All the air that the suction motor in a vacuum robot's dock draws passes through the motor and leaves by the floor of a round cup. Its carbon brushes shed dust into that air, and the dust must be caught before it reaches the room. Heights are from the inner face of the cup's floor, radii from the motor's axis.

- Support: six radial ribs and, round the rubber mount, a closed ring of radius 19.2 to 21, level at height 9.8.
- Cup wall: radius 43.05 mm at height 9.8, widening to 43.2 at 15.8.
- Rubber motor mount in the middle: radius 19 to 19.1, up to height 14.
- Motor: its underside is at 17.7 near the mount and higher outside.
- Two mains leads (120 V), 2.4 mm thick, run straight down at radius 34, on opposite sides.
- Warm air, in short bursts.
- The part goes in before the motor. Its resistance to the air should be low.

Carbon dust is fine, but the air must not be throttled, so I use open-cell foam over the whole width of the cup. The brushes spark above it and the mains leads pass through it, and plain foam burns readily. The sheet is therefore a flame-retardant grade, UL 94 HF-1 at 6 mm. The ring's area is pi x (44.2² - 19²) = 5,000 mm² as cut, and pi x (43.1² - 19²) = 4,700 mm² once it is pressed into the cup.

The outside radius, 44.2 mm, is 1 to 1.15 more than the wall's. Die-cut foam of this size scatters by about 0.5 mm in radius. With a radius of 43.4 mm, only 0.2 to 0.35 more than the wall's, a small ring would leave a gap of up to 0.3 mm, and carbon would slip past. At 44.2 mm even a small ring is 0.5 mm larger than the wall, and the foam, pressed in without glue, leaves no gap at the edge. The bore of 38 mm just touches the rubber mount; where it is cut large, the ring under its edge shuts the gap.

It is 6 mm thick and lies on the ribs from 9.8 to 15.8, which leaves 1.9 mm under the lowest part of the motor above it. Because the ribs hold it clear of the floor, air can use the foam between the outlets as well.

Two 3 mm holes at radius 34 pass the leads with little air beside them. The flat ring is die-cut from sheet.

CAD program (build123d, mm):

```python
"""Motor filter. Flame-retardant open-cell foam (UL 94 HF-1) across the cup, which catches the brushes' carbon; the motor's leads pass through it. z = 0 is its underside, at height 9.8 in the cup"""

import math
from build123d import *

DRAFT = 0.6  # degrees, for moulded parts; this cut one has none
MOTOR_LEAD_X = 34


def tan(degrees):
    return math.tan(math.radians(degrees))


def mirrored(points):
    return [(side * x, y) for side in (1, -1) for x, y in points]


def poly(*corners):
    """A sketch through corners (x, y) or (x, y, corner radius)."""
    points = [c[:2] for c in corners]
    clockwise = sum(a[0] * b[1] - b[0] * a[1] for a, b in zip(points, points[1:] + points[:1])) < 0
    face = Face(Wire.make_polygon(points[::-1] if clockwise else points))
    for x, y, *radius in corners:
        if any(radius):
            face = face.fillet_2d(radius[0], [face.vertices().sort_by_distance((x, y, 0))[0]])
    return face


def turned(*profile, at=(0, 0)):
    """A profile of (r, z) or (r, z, corner radius) revolved about z."""
    return Pos(*at) * Solid.revolve(Plane.XZ * poly(*profile), 360, Axis.Z)


def bosses(points, d, z0, z1, draft=DRAFT):
    """Round bosses from z0, d across at their tip z1."""
    return [turned((0, z0), (d / 2 + abs(z1 - z0) * tan(draft), z0), (d / 2, z1), (0, z1), at=p) for p in points]


def pins(points, d, z0, z1):
    return bosses(points, d, z0, z1, 0)


def pad(*solids):
    add(list(solids))


def cut(*solids):
    add(list(solids), mode=Mode.SUBTRACT)


def web_recess(r0, r1, z0, z1):
    return turned((r0, z0), (r1, z0), (r1, z1), (r0, z1))


with BuildPart() as foam:
    pad(web_recess(19, 44.2, 0, 6))  # at least 1 mm larger than the cup's wall, as die-cut foam scatters by 0.5
    cut(*pins(mirrored([(MOTOR_LEAD_X, 0)]), 3, -1, 7))

result = foam.part
```
